Design the robot's lowest load surface, 313 mm high, for 10 kg of dishes and spills; 2,000 a year. Positions are from the midpoint between the drive wheels, y rearward.

- Two beams, 20 mm wide at x ±160, top at 303, run from y −174 to 206, with M4 threads at y −65 and 120.
- The front shell's wings, 448 mm apart outside, flank it with their edges 306 to 308 high, up to y 150. Behind them the shelf closes the body itself, round to y 231 and down to 256.
- In front it ends at height 387, 0.3 mm under the column's back cover, which is 410 mm wide, has its back at y −165 and is screwed to the column's frame.
- Boards below need an opening of 280 x 104 mm at y 119, under a 350 x 144 x 3 mm lid with a foam gasket, 1.5 mm thick and squeezed to 1 mm. Hidden screws at (±160, 75) and (±160, 163) need a key, which passes the beams through 7 mm holes.
- A 2.5 mm silicone mat covers it all.

A surface that also forms the body's rear end and the foot of the column suits one ABS moulding with 3 mm walls, pulled upward.

The floor doesn't carry the dishes alone. Seven cross ribs lie on both beams, and where the opening allows, deeper ones hang between them; three more run lengthwise. Four M4 x 12 button-head screws go down into the beams and vanish under the mat. Countersunk heads in moulded seats would allow no float: ABS that shrinks by ±0.15% more or less shifts each seat by 0.24 mm over their 320 mm, which would use up the 0.25 mm round a screw in a 4.5 mm hole before the beams add their own error. So the holes are 5 mm, which gives 0.5 mm round the screw and leaves about half of it for the beams. Their flat seats are 9 mm across, 2.5 mm deep at y −65 and 1.5 mm deep at y 120, and the heads, 2.2 mm high, stay 0.3 mm below mat and lid. The bosses under them are 14 mm across: at y −65 the seat leaves only 0.5 mm of the 3 mm floor, and with bosses of 11 mm a ring 1 mm thick would be all that joins floor and boss. Here the ring is nearly 2.5 mm thick.

The mat lies in a recess of 416 x 334 mm. Under it a second recess takes lid and gasket. Six threaded inserts hold the lid. Their seats are moulded at 3 mm and drilled to 4 mm in a jig, because countersunk screws allow no float. Four 7 mm holes let a key through to the hidden screws.

Toward the column the floor rises in a 70 mm radius, easy to wipe, to a collar for the back cover. Tongues behind the seams line up the neighbouring shells, and keep spills from running straight in.

CAD program (CadQuery, mm):

```python
"""Shelf."""

from math import asin, cos, radians, degrees, sin, tan
import cadquery as cq

SIDES = (-1, 1)
PX = (1, 0, 0)
PZ = (0, 0, 1)
NZ = (0, 0, -1)
WALL = 3.0
SHELL_WALL = 3.5
FRONT_WALL = 4.0
DRAFT, SEAM = 1.0, 0.3
COVE = 1.5


def corners(x, y, about=(0, 0)):
    return [(about[0] + sx * x, about[1] + sy * y) for sx in SIDES for sy in SIDES]


def pair(x, y=0):
    return [(s * x, y) for s in SIDES]


FRONT_Y = -246
CORNER_X, CORNER_Y, CORNER_R = 129, -148, 92
TAIL_Y, TAIL_R = 156, 75
SIDE_DRAFT = 0.6
BAY_Y = 119
BODY_Z, SHELF_Z, SHELF_LIP = 260, 313, 6
EDGE_Y, EDGE_X = -199, 205
BLEND_R, SHELF_EDGE_R = 70, 4
WING_END_LEAN = 3  # the seam at a wing's end leans, so that the shelf's mould shuts off on it
COLLAR_Z, BACK_DEPTH = 387, 34
SHELF_SCREW_Y, SHELF_RIB_Y = (-65, 120), (-85, -40, 5, 45, 95, 140, 193)  # a rib lies under each long edge of the lid
SHELF_HOLE, SHELF_SEAT_D = 5, 9  # flat seats and wide holes let the M4 button heads float, as the moulding's shrinkage varies
MAT_SEAT_DEPTH, LID_SEAT_DEPTH = 2.5, 1.5  # they sink the heads below the mat and below the lid
SHELF_MAT_W, SHELF_MAT_L, SHELF_MAT_Y, SHELF_MAT_R = 416, 334, 55, 62
LID_W, LID_L, LID_T, LID_R = 350, 144, 3, 8  # the sealed lid under the shelf's mat
LID_SCREWS = [(x, BAY_Y + s * 65) for s in SIDES for x in (-130, 0, 130)]
INSERT_D = 4
INSERT_SEAT_L = 5.5  # the inserts' seats are drilled in a jig, as countersunk screws allow no float
GASKET_T = 1
TONGUE_T = 1.8
TONGUE_LAP = 6
COLLAR_TONGUE_W = 280
MAT_T = 2.5
PEDESTAL_TOP = 260
DRIVER_W, DRIVER_L, DRIVER_X, BOARD_HOLE_IN = 84, 98, 123, 5
FRAME_X = 160
FRAME_W = 20
FRAME_D = 40
PLATE_T = 3
PLATE_WINDOW = (280, 104, 12)
KEY_HOLE = 7
FRAME_Z = PEDESTAL_TOP + PLATE_T
BEAM_TOP = FRAME_Z + FRAME_D


def polar(centre, radius, angle):
    return centre[0] + radius * cos(radians(angle)), centre[1] + radius * sin(radians(angle))


def flipped(point):
    return -point[0], point[1]


def crown(across, rise, corner_r):
    """Angle from the axis at which a crown that rises so far over two corner centres meets the corners' arcs."""
    radius = (across**2 + rise**2 - corner_r**2) / (2 * (rise - corner_r))
    return degrees(asin(across / (radius - corner_r)))


CORNER = (CORNER_X, CORNER_Y)
CROWN_ANGLE = crown(CORNER_X, CORNER_Y - FRONT_Y, CORNER_R)
TAIL = (CORNER_X + (CORNER_R - TAIL_R) / cos(radians(SIDE_DRAFT)) + (TAIL_Y - CORNER_Y) * tan(radians(SIDE_DRAFT)), TAIL_Y)


def plan(grow, z=0):
    """The plan of base and body, grown all round."""
    nose = [polar(CORNER, CORNER_R + grow, a) for a in (CROWN_ANGLE - 90, -45, -SIDE_DRAFT)]
    rear = [polar(TAIL, TAIL_R + grow, a) for a in (-SIDE_DRAFT, 45, 90)]
    return (
        cq.Workplane("XY", origin=(0, 0, z))
        .moveTo(*flipped(nose[0]))
        .threePointArc((0, FRONT_Y - grow), nose[0])
        .threePointArc(nose[1], nose[2])
        .lineTo(*rear[0])
        .threePointArc(rear[1], rear[2])
        .lineTo(*flipped(rear[2]))
        .threePointArc(flipped(rear[1]), flipped(rear[0]))
        .lineTo(*flipped(nose[2]))
        .threePointArc(flipped(nose[1]), flipped(nose[0]))
        .close()
    )


def back_plan(grow, z=0, ahead=8):
    """The section of the column's back: a small round at each edge, a bevel, a large round and a flat."""
    small, large, bevel, start = 10, 30, 45, 3
    first = (EDGE_X - small * cos(radians(start)), EDGE_Y - small * sin(radians(start)))
    turn = polar(first, small, bevel)
    run = EDGE_Y + BACK_DEPTH - large * (1 - sin(radians(bevel))) - turn[1]
    second = (turn[0] - run * tan(radians(bevel)) - large * cos(radians(bevel)), EDGE_Y + BACK_DEPTH - large)
    edge = [polar(first, small + grow, a) for a in (start, 25, bevel)]
    flank = [polar(second, large + grow, a) for a in (bevel, 70, 90)]
    tip = (edge[0][0] + ahead * tan(radians(start)), edge[0][1] - ahead)
    return (
        cq.Workplane("XY", origin=(0, 0, z))
        .moveTo(*flipped(edge[0]))
        .lineTo(*flipped(tip))
        .lineTo(*tip)
        .lineTo(*edge[0])
        .threePointArc(edge[1], edge[2])
        .lineTo(*flank[0])
        .threePointArc(flank[1], flank[2])
        .lineTo(*flipped(flank[2]))
        .threePointArc(flipped(flank[1]), flipped(flank[0]))
        .lineTo(*flipped(edge[2]))
        .threePointArc(flipped(edge[1]), flipped(edge[0]))
        .close()
    )


def loft(sections):
    return cq.Workplane(obj=cq.Solid.makeLoft([s.val() for s in sections], True))


def slope(length, angle=DRAFT):
    return length * tan(radians(angle))


def cone(d, length, at, way=PZ, draft=DRAFT):
    """A boss, well or core pin: d across at its start, narrowing along its way (widening if the draft is negative)."""
    return cq.Solid.makeCone(d / 2, d / 2 - slope(length, draft), length, cq.Vector(*at), cq.Vector(*way))


def rod(d, length, at, way=PZ):
    return cq.Solid.makeCylinder(d / 2, length, cq.Vector(*at), cq.Vector(*way))


def pad(w, h, r, length, at, way=PZ, draft=DRAFT):
    """A rounded rectangle drawn along a way with draft: a rib, pocket or window."""
    ends = []
    for step in (0, length):
        less = slope(step, draft)
        end = cq.Workplane(cq.Plane(at, PX, way)).workplane(offset=step)
        if r:
            ends.append(end.rect(w - 2 * r, h - 2 * r).offset2D(r - less))
        else:
            ends.append(end.rect(w - 2 * less, h - 2 * less))
    return loft(ends)


def wing_z(y):
    """The upper edge of the front shell's wings, which falls toward the rear for draft."""
    return SHELF_Z - SHELF_LIP + 1.5 - slope(y - EDGE_Y - BLEND_R - SHELF_LIP, SIDE_DRAFT)


def body_z(y):
    """The front shell's lower edge."""
    return BODY_Z - slope(y - FRONT_Y, SIDE_DRAFT)


def ahead_of_seam(shift=0.0):
    """All that lies before the seam round the front shell, or before a line so far behind and above it."""
    y, radius = EDGE_Y + shift, BLEND_R + SHELF_LIP - shift
    centre = (y + radius, wing_z(y + radius) + shift + radius)
    end = TAIL_Y - 6 + shift
    return (
        cq.Workplane("YZ", origin=(-400, 0, 0))
        .moveTo(*polar(centre, radius, 270))
        .threePointArc(polar(centre, radius, 225), (y, centre[1]))
        .lineTo(y, 450)
        .lineTo(-400, 450)
        .lineTo(-400, 150)
        .lineTo(end + slope(wing_z(end) - 150, WING_END_LEAN), 150)
        .lineTo(end, wing_z(end) + shift)
        .close()
        .extrude(800)
    )


BACK_Y = EDGE_Y + BACK_DEPTH


def shelf_body(wall=0.0):
    """The shelf with the blend that rises into the column, and the collar under the back cover."""
    low, high = body_z(TAIL_Y) - (2 if wall else 0), COLLAR_Z + 25
    radius, top, y = BLEND_R + wall, SHELF_Z - wall, EDGE_Y + SHELF_LIP + 1 - wall
    centre = (y + radius, top + radius)
    blend_end = polar(centre, radius, 182)
    above = (
        cq.Workplane("YZ", origin=(-300, 0, 0))
        .moveTo(*polar(centre, radius, 270))
        .threePointArc(polar(centre, radius, 225), blend_end)
        .lineTo(*polar(blend_end, 60, 92))
        .lineTo(300, high + 40)
        .lineTo(300, top)
        .close()
        .extrude(600)
    )

    def on_rim(e):
        middle = e.Center()
        return (
            min(e.startPoint().z, e.endPoint().z) > top - 1
            and middle.z < high - 1
            and (abs(middle.x) > 150 or middle.y > TAIL_Y)
        )

    collar = loft(
        [back_plan(-wall - 1 + slope(COLLAR_Z - z), z, 14 if wall else 10).translate((0, 1, 0)) for z in (SHELF_Z - 20, high + 1)]
    )
    return (
        loft([plan(-wall - slope(z - body_z(TAIL_Y), SIDE_DRAFT), z) for z in (low, high)])
        .cut(above)
        .edges()
        .filter(on_rim)
        .fillet(max(SHELF_EDGE_R - wall, COVE))
        .union(collar)
        .edges(cq.selectors.NearestToPointSelector((0, BACK_Y, SHELF_Z)))
        .fillet(COVE + wall)  # the collar's foot; it runs out in the blend
    )


SHELF_SCREWS = [p for y in SHELF_SCREW_Y for p in pair(FRAME_X, y)]


def shelf_recess(grow=0.0):
    return pad(SHELF_MAT_W + 2 * grow, SHELF_MAT_L + 2 * grow, SHELF_MAT_R + grow, MAT_T + (grow - 1 if grow else 6), (0, SHELF_MAT_Y, SHELF_Z - MAT_T - grow), PZ, -3)


LID_Z = SHELF_Z - MAT_T - LID_T
LID_FLOOR = LID_Z - GASKET_T
SHELF_SEATS = [(x, y, LID_FLOOR - LID_SEAT_DEPTH if abs(y - BAY_Y) < LID_L / 2 else SHELF_Z - MAT_T - MAT_SEAT_DEPTH) for x, y in SHELF_SCREWS]


def lid_recess(grow=0.0):
    return pad(LID_W + 1 + 2 * grow, LID_L + 1 + 2 * grow, LID_R + grow, LID_T + GASKET_T + (grow - 1 if grow else 1), (0, BAY_Y, LID_FLOOR - grow), PZ, -2)


def shelf_tongues():
    """They hang inside the front shell's wings and rise inside the back cover: they line up the seams, and spills don't run straight in."""
    outer, top, low, back = FRONT_WALL + SEAM, SHELF_Z - WALL + 1, SHELF_Z - SHELF_LIP - TONGUE_LAP, BACK_Y
    tongue_y = back - SHELL_WALL - SEAM - TONGUE_T / 2
    return (
        plan(-WALL + 1, low)
        .extrude(top - low)
        .cut(ahead_of_seam(SEAM))
        .union(loft([plan(-outer - slope(top - z), z) for z in (low, top)]))
        .cut(loft([plan(-outer - TONGUE_T + slope(top - z), z) for z in (low, top)]))
        .intersect(pad(500, TAIL_Y + 100, 0, top - low, (0, (TAIL_Y - 130) / 2, top), NZ))
        .union(pad(COLLAR_TONGUE_W, TONGUE_T, 0, TONGUE_LAP, (0, tongue_y, COLLAR_Z)))
        .union(pad(COLLAR_TONGUE_W, 2 * TONGUE_T, 0, 2, (0, tongue_y + TONGUE_T / 2, COLLAR_Z), NZ))
    )


# a key reaches these board screws through shelf, beam and plate
KEY_HOLES = corners(DRIVER_X + DRIVER_W / 2 - BOARD_HOLE_IN, DRIVER_L / 2 - BOARD_HOLE_IN, (0, BAY_Y))

under, (window_w, window_l, window_r) = SHELF_Z - MAT_T - WALL + 1, PLATE_WINDOW
part = (
    shelf_body()
    .cut(ahead_of_seam(SEAM))
    .cut(cq.Workplane(origin=(0, 0, COLLAR_Z)).box(800, 800, 100, centered=(True, True, False)))
    .cut(shelf_body(WALL))
    .union(shelf_recess(WALL))
    .union(lid_recess(WALL))
    .union(shelf_tongues())
)

# Ribs that span from beam to beam and lie on them
for y in SHELF_RIB_Y:
    part = part.union(pad(SHELF_MAT_W + (10 if y < TAIL_Y else -30), 2.3, 0, SHELF_Z - 2 - BEAM_TOP, (0, y, SHELF_Z - 2), NZ, 0.6))
    if abs(y - BAY_Y) > window_l / 2:
        part = part.union(pad(2 * FRAME_X - FRAME_W - 14, 2.2, 0, 30, (0, y, under), NZ, 0.6))
for x in (-75, 0, 75):
    part = part.union(pad(2, SHELF_RIB_Y[-1] - SHELF_RIB_Y[0], 0, 22, (x, (SHELF_RIB_Y[0] + SHELF_RIB_Y[-1]) / 2, under), NZ, 0.6))
part = (
    part.union(cq.Compound.makeCompound([cone(14, under - BEAM_TOP, (x, y, under), NZ, 3) for x, y in SHELF_SCREWS]))
    .union(cq.Compound.makeCompound([cone(2 * INSERT_D + 0.5, INSERT_SEAT_L + 3, (x, y, LID_FLOOR), NZ) for x, y in LID_SCREWS]))
    .cut(shelf_recess())
    .cut(lid_recess())
)

# Under the lid: the way to fuses, plugs and boards, and a seat for each of the lid's screws
part = (
    part.cut(pad(window_w, window_l, window_r, 30, (0, BAY_Y, LID_FLOOR), NZ, -0.6))
    .union(cq.Compound.makeCompound([cone(2 * INSERT_D, GASKET_T, (x, y, LID_FLOOR)) for x, y in LID_SCREWS]))
    .cut(cq.Workplane(origin=(0, 0, LID_Z)).pushPoints(LID_SCREWS).circle(INSERT_D / 2).extrude(-INSERT_SEAT_L))
    .cut(
        cq.Compound.makeCompound(
            [cq.Solid.makeCone(INSERT_D / 2, 0, 0.3 * INSERT_D, cq.Vector(x, y, LID_Z - INSERT_SEAT_L), cq.Vector(*NZ)) for x, y in LID_SCREWS]
        )
    )
    .cut(cq.Workplane(origin=(0, 0, LID_Z)).pushPoints(KEY_HOLES).circle(KEY_HOLE / 2).extrude(-10))
)
for x, y, z in SHELF_SEATS:
    part = part.cut(rod(SHELF_SEAT_D, 10, (x, y, z))).cut(rod(SHELF_HOLE, 20, (x, y, z - 10)))

result = part
```
